We need 1,200 of these a year, four to a machine. Each ties the skirt of a thin plastic canopy to the floor plate of a spray drone. The canopy comes off for service with screws from outside, and nobody can reach a nut behind it.

Take as datum the line where the skirt's inner face would meet the floor. The skirt leans inward by 3° and is 2 mm thick. Its M3 screw, 6 mm long under a 1 mm rubber washer, enters square to the skirt, 16.9 mm above the floor. The floor is 2.5 mm thick, and its M3 screw comes up from below, 15 mm inboard. A strip of foam on the floor reaches 2 mm inboard of the skirt and stands 1.5 mm high; don't sit on it. Allow a push of 50 N on the skirt at the screw. Some damp gets in.

Two faces at nearly a right angle, each with a thread, make a bent strip. I choose 5052-H32 because it bends without cracking, laser cut, bent once and anodised.

The sheet is 3 mm thick, so both M3 holes are tapped straight into it with six turns of thread and no nut. The skirt's screw has exactly 3 mm left after washer and skirt. The upright leans inward by 3° to lie flat on the skirt.

The strip is 12 mm wide, and both legs run about 7 mm past their holes. A push of 50 N at 16.9 mm gives 845 N·mm. At the foot's hole, the weakest section, that is 63 MPa, about a third of yield.

The bend is 3 mm inside and 6 mm outside. The outer radius lifts the metal about 1.8 mm off the floor at the foam's inner edge, so the clip clears the strip.

The model, in FreeCAD:

```python
"""Canopy clip."""

import math
import FreeCAD as App
import Part
from FreeCAD import Vector

GASKET_GAP = 1
CANOPY_WALL = 2
CANOPY_DRAFT = 3
CANOPY_SCREW_UP = 16
CLIP_T, CLIP_W, CLIP_FOOT, CLIP_H, CLIP_HOLE = 3, 12, 22, 24, 15


def sin(degrees):
    return math.sin(math.radians(degrees))


def cos(degrees):
    return math.cos(math.radians(degrees))


def tan(degrees):
    return math.tan(math.radians(degrees))


def rod(start, direction, d, length):
    return Part.makeCylinder(d / 2, length, start, direction)


CLIP_UP = GASKET_GAP + CANOPY_SCREW_UP - CANOPY_WALL * sin(CANOPY_DRAFT)

lean = Vector(-sin(CANOPY_DRAFT), 0, cos(CANOPY_DRAFT))
across = Vector(cos(CANOPY_DRAFT), 0, sin(CANOPY_DRAFT))
down = Vector(0, 0, -1)
tip = lean * CLIP_H

# Both bends share one centre
half = 45 - CANOPY_DRAFT / 2
centre = Vector(-2 * CLIP_T / tan(half), 0, 2 * CLIP_T)
middle = Vector(cos(half), 0, -sin(half))


def bend(r):
    return Part.Arc(centre + down * r, centre + middle * r, centre + across * r).toShape()


profile = Part.Wire([
    bend(2 * CLIP_T),
    Part.makeLine(centre + across * (2 * CLIP_T), tip),
    Part.makeLine(tip, tip - across * CLIP_T),
    Part.makeLine(tip - across * CLIP_T, centre + across * CLIP_T),
    bend(CLIP_T),
    Part.makeLine(centre + down * CLIP_T, Vector(-CLIP_FOOT, 0, CLIP_T)),
    Part.makeLine(Vector(-CLIP_FOOT, 0, CLIP_T), Vector(-CLIP_FOOT, 0, 0)),
    Part.makeLine(Vector(-CLIP_FOOT, 0, 0), centre + down * (2 * CLIP_T)),
])
profile.translate(Vector(0, -CLIP_W / 2, 0))
clip = Part.Face(profile).extrude(Vector(0, CLIP_W, 0))

# The screw holes, run past both faces
clip = clip.cut(rod(Vector(-CLIP_HOLE, 0, -CLIP_T), Vector(0, 0, 1), 3, 3 * CLIP_T))
screw = Vector(-CLIP_UP * tan(CANOPY_DRAFT), 0, CLIP_UP)
clip = clip.cut(rod(screw + across * CLIP_T, across * -1, 3, 3 * CLIP_T))

result = clip
Part.show(result)
```
